How does a window robot know that the glass ends? A sprung feeler at each corner drops over the edge. Design that feeler; 240,000 a year.

Axis upright, glass at z=0, s measured sideways from the axis, in mm.
- It slides in a post with an 11.1 bore at z=5.3, slightly wider above, up to a floor at z=17. The post is 14.2 across outside and has a slit 1.8 wide toward +s. A roller turns round it from z=6 to 13.7, so nothing may stick out of the slit there.
- A spring, 6 across, bears on a cap at z=31. It is 27.6 long with the feeler on the glass, and pushes with 0.75 N.
- The cap has a 2.65 hole at s=7.2, z=27.2 to 33; the boss round it may stop the lift.
- A light beam crosses at s=16, z=24.8. It must be blocked on the glass and free after half the drop.

Travel: 2.2 down, 1.3 up. Driving back, the feeler must climb onto the glass by itself, with friction up to 0.4. It mustn't scratch.

Climbing back decides the tip. It has a round nose of 3 mm radius, then a ramp at 38 degrees that goes on past the 2.2 mm drop. With a friction of 0.4 (22 degrees), the pane's edge lifts the feeler with tan(90 − 38 − 22) = 0.58 of its push, while the two guides, which bear 1.5 times the push between them, take back 0.37 at a friction of 0.25. Acetal slides well and is gentle on glass; injection moulding keeps the whole dome in one mould half, without a parting line.

A flag 1.6 mm thick reaches out to s=19. Its top at z=25.9 stands 1.1 mm above the beam, half the drop. Its underside at z=19.2 lands on the floor after 2.2 mm, and its top meets the cap's boss after 1.3 mm of lift.

A key in the slit stops the feeler from turning. A 2.6 mm stem runs in the cap's hole, 22 mm above the post's mouth, so the flag hardly rocks. The spring sits in a 6.6 mm bore, down to z=3.4.

The model, in build123d:

```python
"""Feeler. The dome is a round nose, a short ramp and a shoulder."""

from math import cos, hypot, radians, sin, tan
from build123d import *

WALL = 2
FINE_DRAFT = 0.6  # ribs, bosses and bores
CORE_DRAFT = 0.55  # long pins and teeth
FLOOR_TOP = 17
ROLLER_Z = 6
POST_D = 14.2
FEELER_D = 11.1
FEELER_FLOOR = 3.4
FEELER_DROP = 2.2
FEELER_NOSE, FEELER_RAMP = 3, 38  # over its whole drop the dome meets the pane's edge at 38 degrees or less, and rides back up to a friction of 0.4
STEM_S, STEM_D, STEM_TOP = 7.2, 2.6, 31.5  # a second guide in the cap, 22 above the first: the flag rocks by less than 0.2
CAP_Z, SENSOR_S, SENSOR_BEAM = 31, 16, 8.2
FLAG_Z, FLAG_TOP, FLAG_T = FLOOR_TOP + FEELER_DROP, CAP_Z + WALL - SENSOR_BEAM + FEELER_DROP / 2, 1.6  # it clears the beam at half the drop
SPRING_D = 6


def rounded(width, length, radius=0, spots=((0, 0),), angle=0):
    with BuildSketch() as s:
        with Locations(*spots):
            if radius:
                RectangleRounded(width, length, radius, rotation=angle)
            else:
                Rectangle(width, length, rotation=angle)
    return s.sketch


def span(x0, x1, y0, y1, radius=0):
    return rounded(abs(x1 - x0), abs(y1 - y0), radius, [((x0 + x1) / 2, (y0 + y1) / 2)])


def discs(d, spots=((0, 0),), bore=0):
    with BuildSketch() as s:
        with Locations(*spots):
            Circle(d / 2)
            if bore:
                Circle(bore / 2, mode=Mode.SUBTRACT)
    return s.sketch


def outline(*points, radius=0):
    """A closed outline; a pair of points (through, end) in the list is an arc."""
    with BuildSketch() as s:
        with BuildLine():
            here = points[0]
            for point in points[1:]:
                if isinstance(point[0], tuple):
                    ThreePointArc(here, *point)
                    here = point[1]
                else:
                    Line(here, point)
                    here = point
            if hypot(here[0] - points[0][0], here[1] - points[0][1]) > 1e-6:
                Line(here, points[0])
        make_face()
        if radius:
            fillet(s.vertices(), radius)
    return s.sketch


def prism(sketch, z0, z1, angle=0, on=Plane.XY):
    """The sketch at z0, extruded to z1 and narrowing by the draft angle on its way."""
    way, solids = (0, 0, 1 if z1 > z0 else -1), []
    for face in sketch.faces():
        with BuildPart(mode=Mode.PRIVATE) as p:
            extrude(Pos(0, 0, z0) * face, amount=abs(z1 - z0), dir=way)
            if angle:
                draft([f for f in p.faces() if f.bounding_box().size.Z > 0.001], Plane((0, 0, z0), z_dir=way), angle)
        solids.append(on.location * p.solid())
    return solids


def pad(sketch, z0, z1, angle=0, on=Plane.XY):
    add(prism(sketch, z0, z1, angle, on))


def cut(sketch, z0, z1, angle=0, on=Plane.XY):
    add(prism(sketch, z0, z1, angle, on), mode=Mode.SUBTRACT)


def turn(profile, at=(0, 0), mode=Mode.ADD):
    """Revolves a profile of (radius, z) about an upright axis."""
    revolve(Pos(*at) * (Plane.XZ * profile), Axis((*at, 0), (0, 0, 1)), mode=mode)


r, foot = FEELER_D / 2, FEELER_D / 2 - 0.14
on_arc = lambda centre, radius, angle: (centre[0] + radius * sin(radians(angle)), centre[1] - radius * cos(radians(angle)))
nose = lambda angle: on_arc((0, FEELER_NOSE), FEELER_NOSE, angle)
ramp_top = FEELER_DROP + 0.1
ramp_r = nose(FEELER_RAMP)[0] + (ramp_top - nose(FEELER_RAMP)[1]) / tan(radians(FEELER_RAMP))
bend = (foot - ramp_r) / (1 - sin(radians(FEELER_RAMP)))
shoulder = lambda angle: on_arc((foot - bend, ramp_top + bend * cos(radians(FEELER_RAMP))), bend, angle)
with BuildPart() as p:
    turn(outline((0, 0), (nose(FEELER_RAMP / 2), nose(FEELER_RAMP)), shoulder(FEELER_RAMP), (shoulder(65), shoulder(89)), (r, FLAG_Z), (0, FLAG_Z)))
    pad(span(0, POST_D / 2 - 0.2, -FLAG_T / 2, FLAG_T / 2), FLAG_Z, ROLLER_Z, FINE_DRAFT)  # key in the post's slit
    pad(span(SPRING_D / 2 + 0.7, SENSOR_S + 3, -FLAG_T / 2, FLAG_T / 2), FLAG_Z, FLAG_TOP, FINE_DRAFT)
    pad(discs(STEM_D, [(STEM_S, 0)]), FLAG_Z, STEM_TOP, CORE_DRAFT)
    pad(discs(STEM_D - 0.24, [(STEM_S, 0)]), STEM_TOP, STEM_TOP + 0.6, 30)
    cut(discs(SPRING_D + 0.6), FEELER_FLOOR, FLAG_Z, -FINE_DRAFT)
    cut(discs(3.6), FEELER_FLOOR, FEELER_FLOOR - 0.9, 30)

result = p.part
```
